The floor under a drone's battery is tied to each of its four legs by a bracket. The bracket holds one half of the leg; you design the piece that closes round the other half.

The leg is a carbon tube of 28 mm outside diameter. Measured from its axis, the bracket's clamping face lies 0.5 mm back on the far side. It has two ears, 6 mm thick and tapped M3, 40 mm apart across the tube. At worst the bracket tries to slide along the leg with 385 N, and only the grip prevents it. In a hard landing the leg also pushes outward against your piece with about 700 N. The tube may not be drilled here. The piece must come off sideways, so that a leg can be changed without taking the floor down. 800 a year, used outdoors.

Grip alone has to hold 385 N. With friction of 0.15 on both halves, the tube must be squeezed with 385 / (2 × 0.15) = 1.3 kN. Two M3 screws at about 1.5 kN each give more than twice that, and they also exceed the leg's outward push of 700 N.

The cap is half a ring with two ears. Its bore is 28.1 mm, just over the tube, so the load is spread over the carbon. It stops 0.5 mm short of the axis. That leaves a 1 mm gap to the bracket, and the screws close on the tube before the halves can meet.

The ring is 2.45 mm thick and 10 mm long. The ears are 4 mm thick, so an M3 × 10 screw passes ear and gap and keeps 5 mm of thread in the bracket. Fillets of 2 mm join ears and ring, where they bend.

The shape is the same all along the tube, so it is a simple profile to mill from 6061. It is anodised.

The part in CadQuery (millimetres):

```python
"""Collar cap."""

import cadquery as cq

M3_CLEAR = 3.2
TUBE_PLAY = 0.1
LEAD_IN = 0.5
LEG_D = 28
COLLAR_D = 33
COLLAR_H = 10
COLLAR_SCREWS = 40
COLLAR_SPAN = 47
COLLAR_EAR = 4
CLAMP_GAP = 1
COLLAR_ROOT = 2
LEG_BORE = LEG_D + TUBE_PLAY
SIDES = (-1, 1)


def collar_half(ear):
    """Half a ring with two ears, toward +y."""
    upper_half = cq.Workplane("XY").box(2 * COLLAR_SPAN, COLLAR_D, COLLAR_H).translate(
        (0, (COLLAR_D + CLAMP_GAP) / 2, 0)
    )
    roots = cq.selectors.BoxSelector(
        (-COLLAR_D / 2, CLAMP_GAP / 2, -COLLAR_H), (COLLAR_D / 2, COLLAR_D, COLLAR_H)
    )
    return (
        cq.Workplane("XY")
        .circle(COLLAR_D / 2)
        .extrude(COLLAR_H / 2, both=True)
        .union(cq.Workplane("XY").box(COLLAR_SPAN, 2 * ear + CLAMP_GAP, COLLAR_H))
        .edges("|Z")
        .edges(roots)
        .fillet(COLLAR_ROOT)
        .intersect(upper_half)
        .cut(cq.Workplane("XY").circle(LEG_BORE / 2).extrude(COLLAR_H, both=True))
        .edges("|Z")
        .edges("<Y")
        .fillet(LEAD_IN)
    )


result = (
    collar_half(COLLAR_EAR)
    .copyWorkplane(cq.Workplane("XZ", origin=(0, COLLAR_EAR + CLAMP_GAP / 2, 0)))
    .pushPoints([(s * COLLAR_SCREWS / 2, 0) for s in SIDES])
    .circle(M3_CLEAR / 2)
    .cutBlind(COLLAR_EAR)
)
```
